This cover closes a drone's battery bay outdoors, in sun and drizzle, and carries a 58 g satellite receiver. Measured from the body's centre with x toward the nose and z up from the ground, it lies in a recess 101 mm wide whose bed is at z = 105 under a 3 mm foam seal, squeezed to 2 mm on spacers at the screws, flush with a deck at z = 110, and the recess runs down both end walls, whose outer line is at x = ±115 at z = 67 and leans in 4 degrees above that; M4 threads wait on 178 x 80 mm, from z = 106 down, for countersunk screws 8 mm long, and the receiver's stand needs a 20 mm hole and three M3 screws on a 28 mm circle at x = -26, at 60, 180 and 300 degrees from the nose. A power socket stands out of the tail wall between z = 49 and 63, the cover must not go on the wrong way round, and we need twenty a year.

ASA stands up to sunlight and bends hot, so one sheet, routed, countersunk and bent twice, makes the whole cover without a mould. A laser would melt its edges and give off hydrogen cyanide. It is 98 mm wide, with 1.5 mm to the recess on each side.

The thickness is 3 mm, which fills the space between the seal and the deck line. It also takes the M4 heads: a 9 mm countersink on a 5 mm hole goes 2 mm deep and leaves 1 mm beneath. The 5 mm holes let the screws start while the bent sheet still lies a little off the threads. Between screws 178 mm apart the bare sheet would bow up and ease the seal, so two laminate angles, 10 x 10 x 1.5 mm and 142 mm long, are glued under it with their outer faces at y = ±43.5.

The skirts fold down over both ends, with a 10 mm outer radius at the bends, so water runs off past the seal. The tail skirt stops at z = 67, 4 mm above the power socket. The nose skirt goes on down to z = 57. If the cover is turned round, that longer skirt lands on the socket and the two screws at the tail cannot be started: they are lifted about 5 mm, and reach only 4 mm into their threads.

The model, in OpenSCAD:

```openscad
// Hatch.

$fn = 96;

SEAM = 67;
DECK = 110;
CORNERS = [[1, -1], [-1, -1], [-1, 1], [1, 1]];
BODY_X = 115;
DRAFT = 4;
M3_HOLE = 3.4;
HATCH_T = 3;  // thick enough to countersink
HATCH_W = 98;
HATCH_R = 10;
// heights of the skirts' lower edges: turned round, the long one stands on the power socket
HATCH_SKIRT = 57;
TAIL_SKIRT = SEAM;
HATCH_SCREWS = [178, 80];
HATCH_HOLE = 5;
HATCH_SINK = 9;
PUCK_X = -26;
PUCK_PCD = 28;
PUCK_HOLE = 20;
LEAN = tan(DRAFT);
eps = 0.01;

// The four corners of a rectangle about (x, 0).
function grid(spacing, x = 0) =
    [for (c = CORNERS) [x + c[0] * spacing[0] / 2, c[1] * spacing[1] / 2]];

function ring(diameter, count, start = 0) =
    [for (k = [0 : count - 1])
        diameter / 2 * [cos(start + 360 * k / count), sin(start + 360 * k / count)]];

PUCK_HOLES = ring(PUCK_PCD, 3, 60);

// The hatch's line, depth under the deck and end walls, running straight on down to foot.
module side_profile(depth, foot) {
    x = BODY_X - depth;
    top = DECK - depth;
    r = HATCH_R - depth;
    cz = top - r;
    cx = x + (SEAM - cz) * LEAN - r / cos(DRAFT);
    steps = 24;
    hull()
        for (side = [-1, 1])
            polygon([
                [0, foot],
                [side * (x + (SEAM - foot) * LEAN), foot],
                for (i = [0 : steps])
                    let (a = DRAFT + (90 - DRAFT) * i / steps)
                        [side * (cx + r * cos(a)), cz + r * sin(a)],
                [0, top]
            ]);
}

module across(width) {
    rotate([90, 0, 0])
        linear_extrude(width, center = true)
            children();
}

// Through the deck, from its top face at z = 0.
module hole(diameter) {
    translate([0, 0, -HATCH_T - eps])
        cylinder(h = HATCH_T + 2 * eps, d = diameter);
}

module countersunk_hole(diameter, sink) {
    depth = (sink - diameter) / 2;
    hole(diameter);
    translate([0, 0, -depth])
        cylinder(h = depth + eps, d1 = diameter, d2 = sink + 2 * eps);
}

module hatch() {
    difference() {
        across(HATCH_W) side_profile(0, HATCH_SKIRT);
        across(HATCH_W + 2 * eps) side_profile(HATCH_T, HATCH_SKIRT - eps);
        translate([-BODY_X * 3 / 2, -HATCH_W, TAIL_SKIRT - DECK])
            cube([BODY_X, 2 * HATCH_W, DECK]);
        translate([0, 0, DECK]) {
            for (p = grid(HATCH_SCREWS))
                translate(p) countersunk_hole(HATCH_HOLE, HATCH_SINK);
            translate([PUCK_X, 0, 0]) {
                hole(PUCK_HOLE);
                for (p = PUCK_HOLES)
                    translate(p) hole(M3_HOLE);
            }
        }
    }
}

hatch();
```
